Two parallel rods guide a vehicle's wheel fork up and down in its steering turret. Design the rod.

Its foot stands in a steel boss: the bore is 59.90 mm, 70 deep, and the boss can be heated for fitting. A 22 mm hole leads in from below. Heights count from the bore's floor. Two bronze bushes, 60.09 mm bore when fitted, slide along the rod. With the wheel drawn in they occupy 81 to 321 mm; with it fully out, 181 to 421, and the upper wiper's lip reaches 431. The rod must fill bushes and wipers at both ends of travel.

When cornering, each rod bends with 3.2 kN m at the lower bush's edge. Grit, water and de-icer get at it, and it moves constantly while driving. 320 a year.

Wear and bending set this part. A 60 mm rod has a section modulus of 21,200 mm³, so 3.2 kN m gives 150 MPa, which is modest for 42CrMo4. The same steel can be induction-hardened, ground and hard-chromed against grit and rust.

The rod is ground to 59.96 mm. Chrome of 0.025 mm brings the sliding length to 60.01, which leaves 0.08 mm of play in the bushes. The foot is masked from the chrome, so it keeps 59.96 and sits in the heated boss with 0.06 mm of interference.

It is 435 mm long. The full diameter ends at 433, just beyond the wiper's lip at full travel.

An M20 thread, 42 deep, in the foot takes a keeper bolt from below. Its drilled hole ends about 13 mm below the boss's mouth, so the section where the rod leaves the boss is solid.

The part in FreeCAD (millimetres):

```python
"""Guide rod."""

import math

import FreeCAD as App
import Part
from FreeCAD import Vector


def tan(a):
    return math.tan(math.radians(a))


ROD_D = 60
ROD_L = 435
ROD_PLAY = 0.08


def blind(d, depth, z):
    """Blind tapped hole from height z: the thread, and under it the tapping drill with its point."""
    core = d - {6: 1, 8: 1.25, 12: 1.75, 20: 2.5}[d]
    thread = Part.makeCylinder(d / 2, depth, Vector(0, 0, z))
    drill = Part.makeCylinder(core / 2, d / 2, Vector(0, 0, z + depth))
    point = Part.makeCone(core / 2, 0, core / 2 / tan(59), Vector(0, 0, z + depth + d / 2))
    return thread.multiFuse([drill, point])


ROD_THREAD = 42

r = (ROD_D - ROD_PLAY / 2) / 2
rod = Part.makeCylinder(r, ROD_L)
rod = rod.makeChamfer(1, [e for e in rod.Edges if e.CenterOfMass.z < 0.01])
rod = rod.makeChamfer(2, [e for e in rod.Edges if e.CenterOfMass.z > ROD_L - 0.01])

result = rod.cut(blind(20, ROD_THREAD, 0)).removeSplitter()
Part.show(result)
```
